A roof is needed over the robot's lidar and mast, in the signal yellow that makes it seen.

Datum: top of a fixed plate on the mast, on the mast's axis.
- The plate is 184 mm wide and 224 long. The roof is stuck to it with two strips of 3 mm foam tape, 20 x 170 mm, at x ±66.
- A post of 52 x 96 mm with 8 mm corners rises through the roof on the axis and carries the camera head. The roof bears none of that.
- Black panels, 2 mm thick and 114 wide, are bonded on the roof from its front to 102 behind the axis. On top of them, at +7 mm, the post widens to 116 mm square and is bonded down, which keeps the rain out of its opening.
- A blanking plug with a 12 mm body sits 87 mm ahead.
- Below, a tray closes the roof. It is 292 mm wide, from 213 ahead to 153 behind, and must be overlapped all round.
- The rim may not hang lower than −45 mm, for the lidar's sake. The cameras sweep the space from +40 up.

Full sun, rain, 100 a year.

A thin dome of this size at 100 a year suits thermoforming: one cheap tool, and a sheet of ASA that is yellow right through, so scratches don't show and nothing is painted. The hollow tool forms the outside, which is the side people see. All walls slope, so the part drops out.

The wall is 2.5 mm. The crown's underside lies 2.5 mm above the plate, which presses the 3 mm tape.

Routed to 300 x 383 mm, the rim passes the tray by 4 mm at the sides, 8 in front and 10 behind, so drips fall clear. In front it comes down to about −38 mm; at the sides it stays higher.

The opening for the post is 54 x 98 mm with 9 mm corners, 1 mm clear all round. A 13 mm hole takes the plug.

CAD program (CadQuery, mm):

```python
"""Canopy. Z = 0 is the floor; the top of the mast's plate, the brief's datum, lies at Z = 556. The front faces -Y."""

import math
import cadquery as cq

CANOPY_WALL = 2.5
CANOPY_Z = 561
CANOPY_LINES = [
    [(0, -246, 496), (146, -195, 496), (170, -150, 496), (178, 0, 496), (174, 140, 496), (140, 184, 496), (0, 196, 496)],
    [(0, -232, 511), (137, -184, 511), (156, -145, 511), (159, 0, 530), (154, 129, 530), (130, 160, 532), (0, 172, 534)],
    [(0, -180, 559), (122, -143, 556), (137, -122, 555), (139, 0, 558), (135, 116, 558), (116, 141, 559), (0, 153, 559)],
    [(0, -150, CANOPY_Z), (70, -128, CANOPY_Z), (85, -105, CANOPY_Z), (90, 0, CANOPY_Z), (88, 95, CANOPY_Z), (78, 112, CANOPY_Z), (0, 120, CANOPY_Z)],
]
CANOPY_EASE = ([0, 4, 5, 0], [4, 8, 10, None, 6, 6, 20])
CANOPY_RIM = [(0, -221, 10), (131, -176, 25), (150, -140, 40), (149, 0, 900), (145, 122, 12), (123, 150, 12), (0, 163, 100)]
CANOPY_OPENING = (27, 49, 9)
DISC_Y = -87
DISC_HOLE = 13


def eased(points, ease):
    """Control points of a line whose corners are rounded from ease before them to ease after them."""
    out, n = [], len(points)
    for k, (p, e) in enumerate(zip(points, ease)):
        if e:
            before, after = [p + (q - p) * min(2 * e / (q - p).Length, 0.45) for q in (points[k - 1], points[(k + 1) % n])]
            out += [before, p, after]
        else:
            out.append(p)
    return out


def contours(lines, ease, inset=0):
    """Control polygons of a skin from its first line to its last, moved in by inset. The lines are mirrored about X = 0."""
    down, along = ease
    rings = [[cq.Vector(*p) for p in line] for line in lines]
    rings = [ring + [cq.Vector(-p.x, p.y, p.z) for p in ring[-2:0:-1]] for ring in rings]
    along = along + along[-2:0:-1]
    columns = [eased(list(column), down) for column in zip(*(eased(ring, along) for ring in rings))]
    net = [list(ring) for ring in zip(*columns)]
    if inset:
        net = moved_in(net, inset)
        net[-1] = [cq.Vector(p.x, p.y, lines[-1][0][2] - inset) for p in net[-1]]
    levels, steps = [net[0]], 3
    for k in range(2, len(net) - 1, 3):
        for t in (s / steps for s in range(steps + 1)):
            u, w = (1 - t) ** 2 / 2, t * t / 2
            levels.append([a * u + p * (1 - u - w) + b * w for a, p, b in zip(*net[k - 1 : k + 2])])
    return levels + [net[-1]]


def loop(poles):
    """A smooth closed wire through the middles of a control polygon's legs."""
    legs = list(zip(poles, poles[1:] + poles[:1]))
    legs = legs[2:] + legs[:3]
    half = len(poles) // 2
    edges = []
    for part in (legs[: half + 1], legs[half:]):
        middles = [(p + q) * 0.5 for p, q in part]
        tangents = [q - p for p, q in part]
        parameters = [float(k) for k in range(len(part))]
        edges.append(cq.Edge.makeSpline(middles, tangents=tangents, parameters=parameters, scale=False))
    return cq.Wire.assembleEdges(edges)


def dome(lines, ease, wall):
    """A shell of that wall inside closed character lines, which is open at the first line."""
    levels = contours(lines, ease)[::-1] + contours(lines, ease, wall)
    return cq.Solid.makeLoft([loop(ring) for ring in levels], True)


def moved_in(net, inset):
    """Each control point, moved against the mean normal of the facets round it."""
    rows, count, out = len(net), len(net[0]), []
    for i, ring in enumerate(net):
        out.append([])
        for j, p in enumerate(ring):
            across = [(net[i + s][j] - p) * s for s in (-1, 1) if 0 <= i + s < rows]
            along = [(ring[(j + s) % count] - p) * s for s in (-1, 1)]
            normals = [a.cross(b).normalized() for a in along for b in across]
            mean = sum(normals, cq.Vector(0, 0, 0)) * (1 / len(normals))
            out[-1].append(p - mean.normalized() * (inset / math.sqrt(mean.Length)))
    return out


def both_sides(half):
    """A plan outline from its left half."""
    return half + [(-p[0], *p[1:]) for p in half[::-1] if p[0]]


def rounded(corners, z):
    """A closed outline at height z from corners (x, y, radius)."""
    points = [cq.Vector(x, y, 0) for x, y, r in corners]
    arcs = []
    for a, p, b, (_, _, r) in zip(points[-1:] + points, points, points[1:] + points[:1], corners):
        u, v = (a - p).normalized(), (b - p).normalized()
        half = u.getAngle(v) / 2
        reach = r / math.tan(half)
        arcs.append((p + u * reach, p + (u + v).normalized() * (r / math.sin(half) - r), p + v * reach))
    last = arcs[-1][2]
    outline = cq.Workplane("XY", origin=(0, 0, z)).moveTo(last.x, last.y)
    for start, mid, end in arcs:
        outline = outline.lineTo(start.x, start.y).threePointArc((mid.x, mid.y), (end.x, end.y))
    return outline.close()


def make_canopy():
    rim = rounded(both_sides(CANOPY_RIM), 480).extrude(120)
    x, y, r = CANOPY_OPENING
    opening = cq.Workplane("XY", origin=(0, 0, 550)).rect(2 * x, 2 * y).extrude(20).edges("|Z").fillet(r)
    disc_hole = cq.Workplane("XY", origin=(0, DISC_Y, CANOPY_Z)).circle(DISC_HOLE / 2).extrude(-5)
    return (
        cq.Workplane(obj=dome(CANOPY_LINES, CANOPY_EASE, CANOPY_WALL))
        .intersect(rim)
        .cut(opening)
        .cut(disc_hole)
    )


result = make_canopy()
```
